Four thin wires run down the middle of a robot's wrist joint, and this part keeps them off the motor shaft that spins round it at up to 3,030 rpm. It also carries the output flange's angle to an encoder at the far end. Measured from the floor of its seat in the flange, it meets: the seat, 10.03 mm in bore and 4.5 mm deep, where it is glued, with an 8 mm hole beyond; a lip seal for a 10 mm shaft at 6 to 9 mm, which is pressed into the motor shaft and spins with it; a ball bearing of 10 mm bore at 71.3 to 75.3 mm; and the encoder's hub, 10.01 mm in bore, from 81 to 86 mm, with an M3 set screw at 84 mm. The motor shaft's bore is 12 mm. Yearly need: 9,000.

Seal, bearing, seat and hub all ask for 10 mm, so the part is a plain tube of one diameter, ground for the seal's lip and the bearing. A 1 mm wall leaves an 8 mm bore, flush with the hole in the flange, so the wires meet no step. It also leaves 1 mm of air to the spinning shaft.

The tube is 85.8 mm long and ends 0.2 mm short of the end of the hub's bore. A flat 0.3 mm deep runs from 82 mm to that end. The set screw bears on it, so the hub can't creep round, and a burr raised by the screw stays below the ground surface. The end tapers by 0.25 mm over 0.8 mm to lead it through seal and bearing; the other end has a small chamfer.

Stainless 304 is sold as drawn tube of this kind and doesn't rust under the seal. It needs sawing, chamfering, grinding, hard chrome, a second grinding and a ground flat.

Plain 304 is too soft for the seal, though. The lip rubs on the tube at 1.6 m/s and asks for about 45 HRC, or 450 HV; the tube has about 200 HV and would wear into a groove. So the outside has 0.05 mm of hard chrome, at about 900 HV: the tube is ground to 9.9 mm, plated, and ground back to 10 mm. The flat is ground in last, right through the chrome, so the set screw bears on steel and doesn't crack the plating.

CAD program (CadQuery, mm):

```python
"""Wrist wire tube. The floor of its seat in the flange is at z = -53.5, and z rises toward the encoder."""

import cadquery as cq

SPIGOT_DEPTH = 8.5
COLLAR = 6.5

end = 46
band = 7
deck = 4.5
tube_r = 5

TUBE_WALL = 1
TUBE_FLAT = 0.3
READER_GAP = 1.4
TRACK = 1
TRACK_HUB = 6
LOW_STANDOFF = 20
BOARD = 1.6

nose = -end - (band + SPIGOT_DEPTH - COLLAR)
board = deck + LOW_STANDOFF
output_track = board + BOARD + READER_GAP
tube_foot = nose + 1.5
tube_top = output_track + TRACK_HUB - 1.2

# The outside is drawn as finished, with 0.05 of hard chrome for the seal's lip
wire_tube_outside = [
    (tube_r - 0.3, tube_foot),
    (tube_r, tube_foot + 0.3),
    (tube_r, tube_top - 0.8),
    (tube_r - 0.25, tube_top),
]
tube = (
    cq.Workplane("XZ")
    .polyline([(tube_r - TUBE_WALL, tube_foot), *wire_tube_outside, (tube_r - TUBE_WALL, tube_top)])
    .close()
    .revolve(360, (0, 0, 0), (0, 1, 0))
)

# flat for the encoder's set screw
flat = cq.Workplane("XY", origin=(tube_r - TUBE_FLAT, 0, output_track + TRACK)).box(
    TUBE_WALL, 2 * tube_r, TRACK_HUB, centered=(False, True, False)
)

result = tube.cut(flat)
```
